The motor that pans the water cannon stands in spray and road dirt and needs a cover that a dealer can take off by hand and put back.

Measure from the gearhead's mounting face, along the motor's axis. The gearhead is 70 square with 4 mm corners and 50 long. The motor behind it is 60 across and ends at 139. Its 5 mm lead comes out at 126, pointing at the ground, and ends in a plug 9 mm across; the motor lies level. In front of the mounting face is a steel pad, 70 high and 5 thick, which runs on past the gearhead on one side. From the pad's front rises a 36 mm barrel, 15 mm off the motor's axis, away from that side. Toward that side stands an upright drum, 108 across, its axis 39 mm from the motor's and 57 in front of the mounting face.

The motor gets hot in use. On the side where the pad runs on, two conduit clips are screwed to its back, and their screw heads, 29 mm above and below the motor's axis, come within 38.7 mm of it sideways. Elsewhere there is free room, but keep 20 mm off the deck, which is 68 mm below the axis. Quantity: 1,000 a year.

A cover that must stretch over a square pad, stand a hot motor and stay outdoors points to silicone, pressed in a mould.

It follows what it covers: 74.4 square over the gearhead and 64.4 round over the motor, with a 2 mm wall and 0.2 mm of play. That leaves 1.5 mm to the screw heads of the conduit clips. A rigid cover would need a split or screws here. This one is pulled on from behind, and its front lip snaps over the pad's edge and sits in front of it. The lip's opening is 62 wide, smaller than the 70 pad, and is cut away for the barrel, the pad's long side and the drum.

The round part leaves a plain band behind the gearhead where a cable tie can clamp it.

The lead leaves through a tapered nipple at 126, pointing down, so water drips off it. It ends 37 mm from the axis, 31 above the deck. Its 5.2 mm bore must stretch by 73% to let the lead's plug through, which silicone bears. The end is slightly domed and the outer edges are rounded.

The part in build123d (millimetres):

```python
"""Pan boot. z runs along the motor's axis: the gearhead's mounting face is at z = -57, and the motor lies behind it, toward -z. +y is up, and the drum is toward +x."""

from math import cos, radians, sin
from build123d import *

UP = (Align.CENTER, Align.CENTER, Align.MIN)
CUT = Mode.SUBTRACT
DRUM_D = 108
BARREL_R = 18
WORM_OFFSET = 54
PAD_X = -57
PAD_T = 5
GEAR_SIDE = 70
GEAR_L = 50
GEAR_OFFSET = 15
CAN_D = 60
CAN_L = 89
MOTOR_Y = GEAR_OFFSET - WORM_OFFSET
BOOT_WALL, BOOT_PLAY, BOOT_R, BOOT_EDGE, BOOT_END_R, BOOT_DOME, BOOT_MOUTH = 2, 0.2, 6, 3.6, 5, 2, 62
LEAD_X = -183
LEAD_D = 5
LEAD_NOSE = 37


def polar(r, angle):
    return r * cos(radians(angle)), r * sin(radians(angle))


BOOT_SIDE, BOOT_D = GEAR_SIDE + 2 * (BOOT_PLAY + BOOT_WALL), CAN_D + 2 * (BOOT_PLAY + BOOT_WALL)
BOOT_FRONT = PAD_X + PAD_T + 1.5 + BOOT_WALL
BOOT_STEP = PAD_X - GEAR_L - BOOT_PLAY - BOOT_WALL
BOOT_END = PAD_X - GEAR_L - CAN_L - 1 - BOOT_WALL


def boot_body(inset):
    """Square over the gearhead and round over the motor; inset by the wall, it is the room inside."""
    with BuildPart() as body:
        with BuildSketch(Plane.XY.offset(BOOT_STEP + inset)):
            RectangleRounded(BOOT_SIDE - 2 * inset, BOOT_SIDE - 2 * inset, BOOT_R - inset)
        extrude(amount=BOOT_FRONT - BOOT_STEP - 2 * inset)
        fillet(body.edges().group_by(Axis.Z)[0] + body.edges().group_by(Axis.Z)[-1], BOOT_EDGE - inset)
        with BuildSketch(Plane.XZ) as section:
            r = BOOT_D / 2 - inset
            with BuildLine():
                crown = (0, BOOT_END - BOOT_DOME + inset)
                Polyline((r, BOOT_END + inset), (r, BOOT_STEP + inset - 2), (r + 1.3, BOOT_STEP + inset), (0, BOOT_STEP + inset), crown)
                TangentArc(crown, (r, BOOT_END + inset), tangent=(1, 0))
            make_face()
            fillet(section.vertices().sort_by_distance((r, BOOT_END))[0], BOOT_END_R - inset)
            fillet(section.vertices().sort_by_distance((r, BOOT_STEP + inset - 2))[0], 4 + inset)
        revolve(axis=Axis.Z)
    return body.part


def boot_mouth():
    """What the boot leaves open for the barrel, the pad's long side and the drum."""
    with BuildPart() as mouth:
        with BuildSketch(Plane.XY.offset(PAD_X + PAD_T - 1)):
            with Locations((BOOT_MOUTH / 2 - GEAR_OFFSET - BARREL_R - 0.5, 0)):
                Circle(BOOT_MOUTH / 2)
                Rectangle(BOOT_SIDE, BOOT_MOUTH, align=(Align.MIN, Align.CENTER))
        extrude(amount=10)
        with Locations((BOOT_SIDE / 2 - BOOT_R - 1, 0, PAD_X - 1.5)):
            Box(20, BOOT_SIDE + 2, 20, align=(Align.MIN, Align.CENTER, Align.MIN))
        with Locations((-MOTOR_Y, 0, 0)):
            Cylinder(DRUM_D / 2 + 0.5, BOOT_SIDE + 2, rotation=(90, 0, 0))
    return mouth.part


def lead_plane(angle):
    return Plane((0, 0, LEAD_X), z_dir=polar(1, angle))


PAN_LEAD = 270
lead_angle = PAN_LEAD

with BuildPart() as boot:
    add(boot_body(0))
    with Locations(lead_plane(lead_angle).offset(CAN_D / 2)):
        Cone(7, LEAD_D / 2 + 1.5, LEAD_NOSE - CAN_D / 2, align=UP)
    add(boot_body(BOOT_WALL), mode=CUT)
    add(boot_mouth(), mode=CUT)
    with Locations(lead_plane(lead_angle)):
        Cylinder(LEAD_D / 2 + 0.1, LEAD_NOSE, align=UP, mode=CUT)

result = boot.part
```
